A 454 g combat robot needs grip on hard, flat arena floors with some debris, and a tyre that yields when the weapon strikes. The wheel's axis runs 20.6 mm above the floor. Its nylon rim is 32.2 mm across and 10.9 mm long. On it stand two ridges, 0.8 mm high, between 2.05 and 2.85 mm either side of the tyre's middle plane.

In normal running a tyre carries about 1.1 N. In a hit it gets up to 100 N, and must let the frame sink 1.1 mm until the frame's feet meet the floor. It may not creep off the rim sideways. Sixteen a year, counting none for wear.

A solid ring would be stiff, and the frame has to sink 1.1 mm in a hit. So the tyre is hollow: two side walls of 2 mm carry a 2.4 mm tread over an open room. Between the rim's ridges and the tread's underside are 1.3 mm, narrowing to 0.85 mm in the corners, where the soft rubber must give the rest.

The side walls' inner faces stand 3 mm from the middle plane, just outside the ridges, which hold them sideways; glue does the rest. The bore is 32.26 mm, and the tyre is 10 mm wide, so the rim supports all of it.

It is cast in two-part urethane rubber, which cures cold in simple printed plates. The plates part on a plain rib, 2 mm wide, in the middle of the tread. A loose core forms the room inside, and the soft tyre is stripped off it. On both sides of the rib are 48 notches, 1 mm wide, that give edges to grip with. They run out at the sides, so the plates have no undercut.

CAD program (CadQuery, mm):

```python
"""Tyre."""

import cadquery as cq

TYRE_R = 20.6
RIM_R = 16.1
SIDEWALL_R = 19
NOTCHES, NOTCH_W = 48, 1
PANELS, PANEL_ANGLE, SEAM = 4, 30, 0.3
TYRE_W, TYRE_WALL, TREAD_T = 10, 2, 2.4


def turned(points):
    """A body of revolution about Z through points (r, z)."""
    return cq.Workplane("XZ").polyline(points).close().revolve(360, (0, 0, 0), (0, 1, 0))


def tyre_room():
    """Section (r, z) of the room inside a tyre, from the middle plane to one side wall."""
    bore, roof, bead = RIM_R + 0.03, TYRE_R - TREAD_T, TYRE_W / 2 - TYRE_WALL
    return [(roof, bead - 0.6), (roof - 0.6, bead), (bore, bead), (bore, TYRE_W / 2)]


def around(cutter, count, start_angle=0):
    """Copies of a cutter, evenly spaced about Z."""
    return (
        cq.Workplane("XY")
        .polarArray(0, start_angle, 360, count)
        .eachpoint(lambda loc: cutter.val().moved(loc))
    )


side = TYRE_W / 2
half = tyre_room() + [(SIDEWALL_R - SEAM, side), (SIDEWALL_R, side - 2 * SEAM), (TYRE_R - 0.3, side - 1.1), (TYRE_R, side - 1.6)]
tyre = turned(half + [(r, -z) for r, z in half[::-1]])

# Notches in both shoulders, up to a running rib
notch = [(SIDEWALL_R + 0.1, side), (SIDEWALL_R + 0.1, side - 1.4), (TYRE_R - 0.6, side - 2.2), (TYRE_R - 0.6, 1), (TYRE_R + 1, 1), (TYRE_R + 1, side)]
cutter = cq.Workplane("XZ").polyline(notch).close().extrude(NOTCH_W / 2, both=True).mirror("XY", union=True)
tyre = tyre.cut(around(cutter, NOTCHES))

# Seams that part the side walls into panels
seam = [(-SEAM / 2, side), (0, side - SEAM), (SEAM / 2, side)]
cutter = (
    cq.Workplane("YZ", origin=(RIM_R, 0, 0))
    .polyline(seam)
    .close()
    .extrude(SIDEWALL_R - RIM_R)
    .mirror("XY", union=True)
)
for k in (-1, 1):
    tyre = tyre.cut(around(cutter, PANELS, k * PANEL_ANGLE / 2))

result = tyre
```
